A gear room on the side of a robot's wrist needs a cover that keeps grease in and dust and splashes out (IP54).

Positions are x along and z across the housing's flat rim, from the first gear's axis.

- The rim's outer edge runs from x = -73 to 189. It is about 139 mm wide near the first gear and 128 at the far end, with well-rounded corners.
- The opening is an oblong 224 x 102 mm, centred at x = 58.
- Tapped M5 holes, 12 deep, lie at (-43, ±47), (60, ±59) and (165, ±44).
- A screw head of 13 mm diameter at (58, 0) stands 1.5 mm proud of the rim. Everything else stays below it.
- No load but handling knocks. The cover rides at the arm's tip, where its mass takes from the payload.
- Nothing may stand out that could snag a cable.
- 200 a year.

The cover has to seal a flat rim, clear one screw head and weigh little. A plate of about 320 cm² and 9 mm thick weighs 0.8 kg in aluminium, against 2 kg in iron, so it is cast in A356.

Sand casting gives the tapered outline and a 4 mm rounded outer edge without milling round the contour. The sides have 1.2° of draft. The inner face is then milled flat for liquid gasket.

Six holes match the rim. Each is counterbored 10 mm wide and 5 deep, so that an M5 cap screw sits flush and still has 4 mm of metal under its head. An M5 x 12 screw then reaches 8 mm into the housing.

A round pocket, 32 mm across and 3 deep, goes over the proud screw head. It leaves 1.5 mm of air above the head and 6 mm of cover outside it.

The part in FreeCAD (millimetres):

```python
"""Wrist cover. x and z are as in the brief; the housing's rim lies at y = -158, and the cover's outside faces -y."""

import math
import FreeCAD as App
import Part
from FreeCAD import Vector

DRAFT = 1.2
M5_CLEAR, M5_SINK = 5.5, 10  # clearance hole and counterbore


def outline(points, y, inset):
    """A wire within straight lines, drawn in by the inset; a third number rounds that corner."""
    corners = [Vector(x, y, z) for x, z, r in points]
    arcs = []
    for i, p in enumerate(corners):
        r = points[i][2]
        before = (corners[i - 1] - p).normalize()
        after = (corners[(i + 1) % len(corners)] - p).normalize()
        inward = (before + after).normalize()
        half = before.getAngle(after) / 2
        centre = p + inward * (r / math.sin(half))
        reach = r / math.tan(half)
        scale = (r - inset) / r
        start = centre + (p + before * reach - centre) * scale
        end = centre + (p + after * reach - centre) * scale
        arcs.append((start, centre - inward * (r - inset), end))
    edges = []
    for arc, following in zip(arcs, arcs[1:] + arcs[:1]):
        edges.append(Part.Arc(*arc).toShape())
        edges.append(Part.LineSegment(arc[2], following[0]).toShape())
    return Part.Wire(edges)


SIDE_FACE = -158
COVER_FACE = -167
SIDE_OUTLINE = [(-73, -72, 69), (189, -62, 48), (189, 62, 48), (-73, 72, 69)]
IDLER_X = 2 * 29  # module, teeth
COVER_SCREWS = [(x, way * z) for x, z in ((-43, 47), (60, 59), (165, 44)) for way in (1, -1)]
COVER_HEAD = 4 - SIDE_FACE


def cover_casting():
    # The draft starts at the cast face, 2 mm above the machined rim
    sections = [outline(SIDE_OUTLINE, y, (SIDE_FACE + 2 - y) * math.tan(math.radians(DRAFT)))
                for y in (SIDE_FACE, COVER_FACE)]
    cover = Part.makeLoft(sections, True, True)
    return cover.makeFillet(4, [e for e in cover.Edges if e.CenterOfMass.y < COVER_FACE + 0.01])


inward = Vector(0, 1, 0)
tools = [Part.makeCylinder(16, 3, Vector(IDLER_X, SIDE_FACE - 3, 0), inward)]  # over the idler screw's head
for x, z in COVER_SCREWS:
    mouth = Vector(x, COVER_FACE, z)
    tools.append(Part.makeCylinder(M5_SINK / 2, -COVER_HEAD - COVER_FACE, mouth, inward))
    tools.append(Part.makeCylinder(M5_CLEAR / 2, SIDE_FACE + 1 - COVER_FACE, mouth, inward))

cover = cover_casting()
for tool in tools:
    cover = cover.cut(tool)

result = cover.removeSplitter()
Part.show(result)
```
